- Carries an ophthalmoscope's filters across its beam: red-free, open, polarized.
- Datum: beam axis at the top of a fixed table, 7.4 mm fore and aft. The beam leaves it by a 3.4 x 1.8 slot, longer side across.
- A bridge 1.6 above the table limits height there.
- Drive: a 16-tooth gear, module 0.6, 25 degrees, axis 5 below the table, teeth 3.8 to 5.2 in front of the beam. It moves the rack 7 each way, 7.2 at the stops, with up to 0.5 of backlash.
- Filters: green glass 5.5 x 0.5; polarizing film 5.5 x 0.2, whose axis must lie one way only; a second film, 7 x 7.6 x 0.2, upright across the sight line, 6.2 above the table. A lens wheel runs 6.3 behind the beam.
- Housing: half width about 19 beside the beam, 16 at 5 in front.
- All in mm. Tooth load under 2 N; 50,000 a year.

Three stations 7 mm apart match the gear's travel. Each hole is 4.7 mm, which clears the slot by 0.65 mm a side, so the 0.5 mm of backlash never clips the beam.

The rack is an ABS moulding, 21.6 mm long, with a 1.5 mm plate that slides under the bridge. A 7.6 mm channel underneath straddles the table and guides it. Stub teeth hang from the front flank only, where the gear is.

The filters are bonded in seats in the underside. The film's seat is round in front and square behind, so the film can't go in with its axis turned. The second film stands on the rack's rear edge against two slim posts, and so arrives in the sight line together with the first.

At full travel a square front corner would reach 18 mm out and hit the housing, so both front corners are cut off at a slant.

The part in FreeCAD (millimetres):

```python
"""Filter rack."""

from math import pi, radians, tan
import FreeCAD as App
import Part
from FreeCAD import Vector

THIN = 1.2
DRAFT = 0.6
PLAY, BOND, CLOSE = 0.2, 0.1, 0.05  # running play in all, room for cement a side, play of what locates the optics
GLASS_T = 0.5
MODULE, PRESSURE, SMALL_TEETH, LARGE_TEETH, BACKLASH = 0.6, 25, 8, 16, 0.08
ADDENDUM, TIP_ROOM, PITCH = 0.8 * MODULE, 0.25 * MODULE, pi * MODULE
LARGE_R = MODULE * LARGE_TEETH / 2
GEAR_Z = 51.8
GEAR_W = 1.4
THROW = 3.5
STATION = THROW * LARGE_TEETH / SMALL_TEETH
RACK_L, RACK_T, RACK_CORNER, FILTER_D, FILM_T, ANALYSER = 21.6, 1.5, (2.3, 3.8), 5.5, 0.2, (7, 7.6)
RACK_HOLE_D = 4.7
TOWER = 7.4
TABLE_Z = 56.8
ANALYSER_Y = TOWER / 2 + GEAR_W - FILM_T


def prism(points, direction):
    return Part.Face(Part.makePolygon(points + points[:1])).extrude(direction)


def rack_gaps(count):
    """The gaps of a rack whose teeth point down from the pitch line z = 0."""
    depth = MODULE + TIP_ROOM
    slope = 2 * depth * tan(radians(PRESSURE))
    width = (PITCH + BACKLASH) / 2 + slope
    gap = prism(
        [
            Vector(-width / 2, 0, -depth),
            Vector(width / 2, 0, -depth),
            Vector(width / 2 - slope, 0, depth),
            Vector(slope - width / 2, 0, depth),
        ],
        Vector(0, -GEAR_W, 0),
    )
    return [gap.translated(Vector((i - (count - 1) / 2) * PITCH, 0, 0)) for i in range(count)]


def polarizer_outline(room=0):
    """Round in front and square behind, so that its axis lies one way only."""
    r = FILTER_D / 2 + room
    left, right = Vector(-r, 0, 0), Vector(r, 0, 0)
    front = Part.Arc(left, Vector(0, -r, 0), right).toShape()
    back = Part.makePolygon([right, Vector(r, r, 0), Vector(-r, r, 0), left])
    return Part.Wire([front] + back.Edges)


pitch_line, inner = GEAR_Z + LARGE_R - TABLE_Z, (TOWER + PLAY) / 2

# its front corners clear the housing's flanks
x, y = RACK_L / 2, inner + GEAR_W
bottom = pitch_line - ADDENDUM
rack = prism(
    [
        Vector(RACK_CORNER[0] - x, -y, bottom),
        Vector(x - RACK_CORNER[0], -y, bottom),
        Vector(x, RACK_CORNER[1] - y, bottom),
        Vector(x, y, bottom),
        Vector(-x, y, bottom),
        Vector(-x, RACK_CORNER[1] - y, bottom),
    ],
    Vector(0, 0, RACK_T - bottom),
)

# it straddles the table
rack = rack.cut(Part.makeBox(RACK_L, 2 * inner, 1, Vector(-RACK_L / 2, -inner, -1)))
for gap in rack_gaps(11):
    rack = rack.cut(gap.translated(Vector(0, -inner, pitch_line)))
for station in (-STATION, 0, STATION):
    rack = rack.cut(Part.makeCylinder(RACK_HOLE_D / 2, RACK_T, Vector(station, 0, 0)))

# seats for the filters
seat_depth = GLASS_T + PLAY / 2
rack = rack.cut(Part.makeCylinder(FILTER_D / 2 + BOND, seat_depth, Vector(-STATION, 0, 0)))
seat = Part.Face(polarizer_outline(CLOSE)).extrude(Vector(0, 0, seat_depth))
rack = rack.cut(seat.translated(Vector(STATION, 0, 0)))

# the sight polarizer stands on the rack's edge, against two posts
foot = THIN / 2
tip = foot - ANALYSER[1] * tan(radians(DRAFT))
post = Part.makeWedge(-foot, 0, -foot, -tip, -tip, foot, ANALYSER[1], foot, tip, tip)
post.rotate(Vector(0, 0, 0), Vector(1, 0, 0), 90)
for side in (-1, 1):
    post_x = STATION + side * (ANALYSER[0] - THIN) / 2
    rack = rack.fuse(post.translated(Vector(post_x, ANALYSER_Y - THIN / 2, RACK_T)))

result = rack.removeSplitter()
Part.show(result)
```
